- A robot's hinged hood has a tinted acrylic shell and opaque ABS cheeks that meet edge to edge. This part joins them from inside and ties both to a metal skeleton.
- Datum: y forward from the hood's rear edge, z up from its lower edge.
- The skin's inside: sides at x = ±266, top at z = 345.5, corners rounded to 38 mm.
- The joint rises near the front in a shallow curve, from y = 346 at the hood's lower edge toward 357, turns back at z = 131.5, turns up at y = 48 and crosses the top, with 50 mm radii. The opaque part is below and behind it.
- Skeleton: a bar across the top at y = 14 to 44. On each side a 30 mm wide arm comes down at y = 30, then runs forward to a gas spring's pivot at y = 154, z = 109.5, where an M4 screw's tip may stand out.
- The shut hood stands on a deck whose top is at z = 7.5, by two blocks bonded inside the liner's front ends at y = 310 to 346. The liner itself ends 1 mm above the deck's level.
- Load: up to 42 N at the handle. No fastener may show outside.
- 300 a year.

A butt joint in 4 mm sheet has almost no glue area, so the liner is a band that follows the joint inside: 12 mm under the tinted shell, where it shows, and 38 mm under the opaque cheeks, where it doesn't.

It is one piece of 3 mm ABS, laser-cut, bent hot round both upper corners, drilled in a jig and painted. One piece across the whole hood also holds the two sides at the right distance while the skins are bonded on.

All screws lie in the wide, opaque part. Four M3 countersunk screws a side go into the arm and three into the top bar. They are driven from outside before the skins go on, which then hide them. The heads sink 1.9 mm, leaving 1.1 mm of ABS beneath, and stay flush so the skins seat flat.

A 6 mm hole at each spring pivot gives the screw's tip room.

The model, in CadQuery:

```python
"""Hood liner. Laps the butt joint between the tinted shell and the silver frame, which covers its screws.

The origin is the robot's: y runs backward and is 94 at the hood's rear edge, and z is 100.5 at the hood's lower edge."""

import math
import cadquery as cq

SIDES = (-1, 1)
CLEAR = {2: 2.4, 2.5: 2.9, 3: 3.4, 4: 4.5, 5: 5.5, 6: 6.6}
SUNK_HEAD = 2.24  # times the thread, ISO 10642
HALF, TOP, UNDER, FRONT, REAR, CORNER, WALL = 270, 450, 24, -315, 315, 42, 4
BOW_R = 920
BOW_Y, BOW_Z = FRONT + BOW_R, (TOP + UNDER) / 2
INNER = HALF - WALL
SILL_Z = 99.5
HOOD_REAR = 94
BLUE_REAR, CHEEK_TOP, CHEEK_R, NOSE_R = 46, 232, 50, BOW_R - 52
LINER_T, LINER_LAP, LINER_GRIP = 3, 12, 38
DECK = 108
HINGE_BAR_Y = (50, 80)
STRUT_LOW = (-60, 210)
SIDE_ARM_Y = 64


def bow(z, inset=0):
    """The y of the bowed front at height z."""
    return BOW_Y - math.sqrt((BOW_R - inset) ** 2 - (z - BOW_Z) ** 2)


LINER_SIDE_SCREWS = [(-30, STRUT_LOW[1]), (48, 226)] + [(SIDE_ARM_Y, z) for z in (280, 345)]
LINER_TOP_SCREWS = [(x, sum(HINGE_BAR_Y) / 2) for x in (-150, 0, 150)]


def countersunk(body, points, m, depth):
    """Countersunk screw holes at points of the body's current workplane."""
    return body.pushPoints(points).cskHole(CLEAR[m], SUNK_HEAD * m, 90, depth)


def mantle(inset):
    """The body's rounded mantle above the deck, as a block."""
    half, low, high = HALF - inset, DECK + 1, TOP - inset
    return (
        cq.Workplane("XY", origin=(-half, FRONT, low))
        .box(2 * half, HOOD_REAR - FRONT, high - low, centered=False)
        .edges("|Y and >Z")
        .fillet(CORNER - inset)
    )


def silver_side(grow):
    """The cheek and band as seen from the side, with their front edge moved out by grow."""
    inset, top, rear = BOW_R - NOSE_R - grow, CHEEK_TOP + grow, BLUE_REAR - grow
    low, knee = (bow(SILL_Z - 10, inset), SILL_Z - 10), (bow(top, inset), top)
    mid_z = (low[1] + top) / 2
    return (
        cq.Workplane("YZ", origin=(-HALF - 5, 0, 0))
        .moveTo(*low)
        .threePointArc((bow(mid_z, inset), mid_z), knee)
        .lineTo(rear, top)
        .lineTo(rear, TOP + 5)
        .lineTo(REAR, TOP + 5)
        .lineTo(REAR, low[1])
        .close()
        .extrude(2 * (HALF + 5))
        .edges(cq.selectors.NearestToPointSelector((0, *knee)))
        .fillet(CHEEK_R + grow)
        .edges(cq.selectors.NearestToPointSelector((0, rear, top)))
        .fillet(CHEEK_R - grow)
    )


part = (
    mantle(WALL)
    .cut(mantle(WALL + LINER_T))
    .intersect(silver_side(LINER_LAP))
    .cut(silver_side(-LINER_GRIP))
)

for s in SIDES:
    side = cq.Workplane(cq.Plane(origin=(s * INNER, 0, 0), xDir=(0, s, 0), normal=(s, 0, 0)))
    # room for the pivot screw's tip
    part = part.copyWorkplane(side).pushPoints([(s * STRUT_LOW[0], STRUT_LOW[1])]).hole(6, LINER_T)
    part = countersunk(part.copyWorkplane(side), [(s * y, z) for y, z in LINER_SIDE_SCREWS], 3, LINER_T)

roof = cq.Workplane("XY", origin=(0, 0, TOP - WALL))
part = countersunk(part.copyWorkplane(roof), LINER_TOP_SCREWS, 3, LINER_T)

result = part
```
